Design the moving element of a check valve for clean water at 4,140 bar, without oil, 2,000 a year. It slides in an 8 mm H7 bore and shuts on a flat lapped seat whose central hole is 3.5 mm across at the mouth; the seat is flat out to 7.36 mm. With the valve shut and distances taken from the seat's face, a spring (5.5 mm outside, 4.5 mm inside) pushes on it at 10 mm, and the tip of a fixed 3.5 mm stem, chamfered 0.5 mm, stands on the axis at 6 mm. The element must open by 1 mm, stopped by that stem, and pass water along the bore through at least 8 mm². Full line pressure holds it shut, 60 times a minute.

The length follows from the spring: 10 mm. A cup 3.8 mm across and 5 mm deep takes the stem and leaves exactly 1 mm before its floor touches the tip.

Water passes along four R1.75 flutes, about 10 mm² together. Their roots lie on a 5.6 mm circle, which leaves 0.9 mm of wall round the cup, a rim for the spring to sit on, and a sealing ring from 3.5 to 5.6 mm. Line pressure presses that ring with 414 × 24.6 = 10.2 kN, or 680 MPa over 15 mm². I therefore choose 440C, hardened to 56 HRC.

The lands between the flutes guide it at 7.95 mm, 0.05 mm under the bore. A 20 degree lead-in, 1 mm long, helps it into the bore. It is turned from bar, fluted on a mill, hardened, ground, then tumbled so that the flutes' edges do not scrape, and lapped on the flat face.

The part in build123d (millimetres):

```python
"""Poppet. Cup at z = 0, sealing face at the top."""

from math import radians, tan
from build123d import *

POCKET_D = 8  # H7, guides the poppet
POPPET_D = POCKET_D - 0.05
POPPET_L = 10
EDGE = 0.3  # round the sealing face
LEAD_L = 1  # lead-in at the cup's end
LEAD_ANGLE = 20
CUP_D = 3.8
CUP_DEPTH = 5
CUP_R = 0.5  # the stem's tip is chamfered to clear it
FLUTES = 4
FLUTE_R = 1.75
FLUTE_ROOT_D = 5.6
LEAD_D = POPPET_D - 2 * LEAD_L * tan(radians(LEAD_ANGLE))
FLUTE_CIRCLE_R = FLUTE_ROOT_D / 2 + FLUTE_R
UP = (Align.CENTER, Align.CENTER, Align.MIN)


def section(*points):
    """Half section of a turned shape, from (diameter, z) pairs."""
    return Polygon(*[(d / 2, z) for d, z in points], align=None)


with BuildPart() as poppet:
    with BuildSketch(Plane.XZ):
        section((0, 0), (LEAD_D, 0), (POPPET_D, LEAD_L), (POPPET_D, POPPET_L - EDGE), (POPPET_D - 2 * EDGE, POPPET_L),
                (0, POPPET_L))
    revolve(axis=Axis.Z)
    Cylinder(CUP_D / 2, CUP_DEPTH, align=UP, mode=Mode.SUBTRACT)
    fillet(poppet.edges().filter_by_position(Axis.Z, CUP_DEPTH, CUP_DEPTH).filter_by(GeomType.CIRCLE), CUP_R)
    with PolarLocations(FLUTE_CIRCLE_R, FLUTES):
        Cylinder(FLUTE_R, POPPET_L, align=UP, mode=Mode.SUBTRACT)

result = poppet.part
```
